Enamelled coils at mains voltage must be kept off the steel in each slot of a small motor's stator. The slot is 25.2 mm long. Measured from the motor's axis, its flat floor is at 21 mm and 10 mm wide; its straight sides close to 4.6 mm at 13.6 mm, and from there the backs of the tooth shoes run in to a 2 mm wide mouth at 13.2 mm. The wire is wound in by needle through this mouth, which must stay open for it. After winding, a plastic wedge is pushed in along the slot; it shuts the mouth from inside and keeps the wire 14.9 mm or more from the axis. Beyond each end of the stack the wire turns over supports 2.8 mm high. At least 2 mm of creepage is wanted from wire to steel, in a winding that may reach 150 °C. Nine slots in 8,000 motors make 72,000 a year.

Copper space is scarce, so the insulation is a 0.25 mm sheet and not a moulded wall. The sheet is polyester (PET) film faced with aramid paper for the heat. It is cut on a steel-rule die and folded hot over a form.

Four folds follow the slot: two at the floor and two at the shoes. The last two make lips that cover the shoes' backs, where the needle would otherwise lay wire against steel, and they stop at the mouth's edges, so that 1.85 mm of it stays open. Creepage round the lips depends on the wedge: from wire at 14.9 mm it is 1.15 mm down the side, 1.2 mm across the lip and 0.25 mm over its edge, 2.6 mm in all. Without the wedge, wire at a lip's edge would have only 0.25 mm, so no motor may be run without it.

The liner is 30 mm long and stands 2.4 mm out of the stack at each end. Creepage there is 2.4 mm along the sheet plus its 0.25 mm edge, 2.65 mm in all. The ends stay 0.4 mm below the wire's supports, so the turns do not crush them.

The part in build123d (millimetres):

```python
"""Slot liner."""

import math
from build123d import *

SHEET = 0.35
SHEETS = 72
STACK = SHEET * SHEETS
SLOTS = 9
SLOT_PITCH = 360 / SLOTS
STATOR_BORE = 25
TOOTH_W, SLOT_MOUTH, MOUTH_R, SHOE_R, SLOT_FLOOR_R = 5, 2, 13.2, 13.6, 21
LINER_T, LINER_BEND, LIP_BEND, LINER_OVER = 0.25, 0.5, 0.25, 2.4


def polar(radius, degrees):
    return radius * math.cos(math.radians(degrees)), radius * math.sin(math.radians(degrees))


def tan(degrees):
    return math.tan(math.radians(degrees))


def flank(radius):
    """Half the width of a stator slot, at this distance along its middle."""
    return radius * tan(SLOT_PITCH / 2) - TOOTH_W / 2 / math.cos(math.radians(SLOT_PITCH / 2))


SLOT_SIDE = [(STATOR_BORE / 2 - 1, SLOT_MOUTH / 2, 0.2), (MOUTH_R, SLOT_MOUTH / 2, 0.2), (SHOE_R, flank(SHOE_R), 0.3),
             (SLOT_FLOOR_R, flank(SLOT_FLOOR_R), LINER_BEND + LINER_T)]
LIP_TURN = math.degrees(math.atan2(flank(SHOE_R) - SLOT_MOUTH / 2, SHOE_R - MOUTH_R))


def outline(rows, plane=Plane.XY):
    """A face through rows of (x, y), or (x, y, radius) where the corner is rounded."""
    with BuildSketch(plane) as sketch:
        with BuildLine():
            Polyline(*[row[:2] for row in rows], close=True)
        make_face()
        for x, y, radius in (row for row in rows if len(row) == 3):
            fillet(sketch.vertices().sort_by_distance((x, y, 0))[0], radius)
    return sketch.sketch


def mirrored(side):
    """The rows of a whole outline, from those on one side of the x axis."""
    return side + [(x, -y, *radius) for x, y, *radius in side[::-1]]


def liner_inside():
    """Rows of the liner's inner face, from the edge of a lip to the slot's floor."""
    fold, floor = LIP_TURN - SLOT_PITCH / 2, SLOT_FLOOR_R - LINER_T
    edge = Vector(MOUTH_R, SLOT_MOUTH / 2) + Vector(polar(LINER_T, LIP_TURN - 90))
    knee = Vector(SHOE_R, flank(SHOE_R)) + Vector(polar(LINER_T / math.cos(math.radians(fold / 2)), LIP_TURN - fold / 2 - 90))
    return [(edge.X, edge.Y), (knee.X, knee.Y, LIP_BEND), (floor, flank(floor) - LINER_T / math.cos(math.radians(SLOT_PITCH / 2)), LINER_BEND)]


outside = [SLOT_SIDE[-1], (SHOE_R, flank(SHOE_R), LIP_BEND + LINER_T), (MOUTH_R, SLOT_MOUTH / 2)]
with BuildPart() as liner:  # its lips cover the backs of the teeth's shoes
    extrude(outline(mirrored(outside + liner_inside())), STACK + 2 * LINER_OVER, dir=(0, 0, 1))

result = liner.part
```
